This pinion drives the pan axis of a small indoor camera. It sits on a geared stepper's brass shaft, 5 mm across, with two flats 3 mm apart along the last 6 mm. The datum is the shoulder where the flats begin; distances run toward the shaft's end.

It meshes with a fixed acetal gear of 58 teeth, module 0.5, 20° pressure angle, whose teeth are shifted in by 0.2 mm. The gear's axis is 18.6 mm away, including 0.1 mm of room, and its face spans 2.0 to 5.8 mm from the datum. The ratio must come to about 3.6:1.

The motor turns at 15 rev/min and gives at most 0.02 N m. The mesh is greased. The pinion must not work loose on the shaft, whose size varies a little. We build 50,000 cameras a year, with one pinion in each.

58 / 3.6 gives 16 teeth. On so small a pinion the shaft leaves little material: with standard teeth only 0.86 mm would remain between bore and tooth root. Shifting the teeth out by 0.2 mm, as the gear's inward shift allows, makes that 1.06 mm and thickens the teeth.

A collar 1.4 mm long at the shoulder end ties teeth and rim together. It ends 0.6 mm short of the gear. The pinion is 6 mm long, as are the flats, and stops on their shoulder.

Moulded nylon runs well on acetal. The tooth force is 0.02 / 0.004 = 5 N, or about 11 MPa at the tooth's root when it acts at the tip.

The bore slips on with 0.04 mm of play, and its flats carry the torque. Six small ribs in the last 2.5 mm are crushed by 0.15 mm across the shaft and stop it from creeping off. I estimate 70 N to press it home, to be tested.

The part in build123d (millimetres):

```python
"""Pan pinion. A collar on the motor's side ties its teeth and its thin rim together."""

from collections import namedtuple
from math import acos, copysign, cos, degrees, pi, radians, sin, tan
from build123d import *

DRAFT = 0.5
LEAD_IN = 0.3
PLAY = 0.1
MODULE = 0.5
PRESSURE_ANGLE = 20
BACKLASH = 0.1
PAN_PINION_TEETH = 16
PAN_SHIFT, PINION_COLLAR = 0.4, 1.4  # the pinion's teeth are shifted out, in modules, and the gear's in
PINION_PLAY, PINION_RIB, PINION_RIB_L, PINION_RIB_X, PINION_CRUSH = 0.04, 0.8, 2.5, 1.1, 0.15
SHAFT_D = 5
FLATS = 3
FLATS_L = 6
ARC = "arc"
Via = namedtuple("Via", "a b")
UP = (Align.CENTER, Align.CENTER, Align.MIN)
CUT = Mode.SUBTRACT


def polar(radius, angle):
    return radius * cos(radians(angle)), radius * sin(radians(angle))


def lean(height, draft=DRAFT):
    return abs(height) * tan(radians(draft))


def outline(*corners, on=Plane.XZ, centre=(0, 0)):
    """A closed sketch. ARC between two corners is an arc about the centre; a Via is a point that an arc passes."""
    edges, start, way = [], corners[0], None
    for corner in (*corners[1:], corners[0]):
        if corner == ARC:
            way = ARC
        elif isinstance(corner, Via):
            way = tuple(corner)
        else:
            if way == ARC:
                a, b = Vector(start) - Vector(centre), Vector(corner) - Vector(centre)
                way = Vector(centre) + (a + b).normalized() * a.length
            edges.append(Edge.make_line(start, corner) if way is None else Edge.make_three_point_arc(start, way, corner))
            start, way = corner, None
    with BuildSketch(on) as sketch:
        make_face(edges)
    return sketch.sketch


def boss(d, root, tip, draft=DRAFT, mode=Mode.ADD):
    """A drafted round boss, or a cored hole: d across at its tip, wider toward its root."""
    radii = d / 2 + lean(tip - root, draft), d / 2
    with Locations((0, 0, min(root, tip))):
        Cone(*(radii if root < tip else radii[::-1]), abs(tip - root), align=UP, mode=mode)


def bore(d, z0, z1, mode=CUT):
    with Locations((0, 0, min(z0, z1))):
        Cylinder(d / 2, abs(z1 - z0), align=UP, mode=mode)


def crush_rib(d, z0, z1):
    """A round rib in a seat; it gives way to what comes from z1, whatever the moulding's scatter."""
    start = z1 - copysign(LEAD_IN, z1 - z0)
    bore(d, z0, start, Mode.ADD)
    boss(d - 2 * LEAD_IN, start, z1, 45)


def teeth(count, numbers, phase=0, shift=0):
    """Corners of involute teeth, for an outline."""
    pitch = MODULE * count / 2
    middle, thick = pitch + shift * MODULE, MODULE * (pi / 2 + 2 * shift * tan(radians(PRESSURE_ANGLE))) - BACKLASH / 2
    base, root, tip = pitch * cos(radians(PRESSURE_ANGLE)), middle - 1.25 * MODULE, middle + MODULE

    def involute(r):
        angle = acos(min(base / r, 1))
        return tan(angle) - angle

    def half(r):
        return degrees(thick / (2 * pitch) + involute(pitch) - involute(r))

    flank = [root, base, middle, tip] if base > root else [root, middle, tip]
    corners = []
    for number in numbers:
        for side, radii in ((-1, flank), (1, flank[::-1])):
            points = [polar(r, phase + 360 * number / count + side * half(r)) for r in radii]
            corners += [Via(*p) if r == middle else p for r, p in zip(radii, points)]
    return corners


count = PAN_PINION_TEETH
shift = PAN_SHIFT
collar = PINION_COLLAR

tip = MODULE * (count / 2 + 1 + shift)
with BuildPart() as pinion:
    extrude(outline(*teeth(count, range(count), 180 / count, shift), on=Plane.XY), amount=FLATS_L)
    if collar:
        bore(2 * (tip + PLAY), 0, collar, Mode.ADD)
    for z, way in ((0, 1), (FLATS_L, -1)):  # the teeth slide into mesh endwise
        revolve(outline((tip - LEAD_IN, z), (tip + LEAD_IN, z), (tip + LEAD_IN, z + way * 2 * LEAD_IN)), Axis.Z, mode=CUT)
    with BuildSketch():  # slips on a 5 mm shaft with two flats
        Circle((SHAFT_D + PINION_PLAY) / 2)
        Rectangle(2 * SHAFT_D, FLATS + PINION_PLAY, mode=Mode.INTERSECT)
    extrude(amount=FLATS_L, mode=CUT)
    chamfer(pinion.faces().sort_by(Axis.Z)[0].inner_wires()[0].edges(), LEAD_IN)
    # Short ribs grip only in the last 2.5 mm of the push; they take about 70 N.
    # The pinion is pressed on before the motor is fitted, as its collar can't pass the gear
    for places in ((2 * PINION_RIB_X, FLATS + PINION_RIB - PINION_CRUSH, 2, 2), (SHAFT_D + PINION_RIB - PINION_CRUSH, 0, 2, 1)):
        with GridLocations(*places):
            crush_rib(PINION_RIB, FLATS_L, FLATS_L - PINION_RIB_L)

result = pinion.part
```
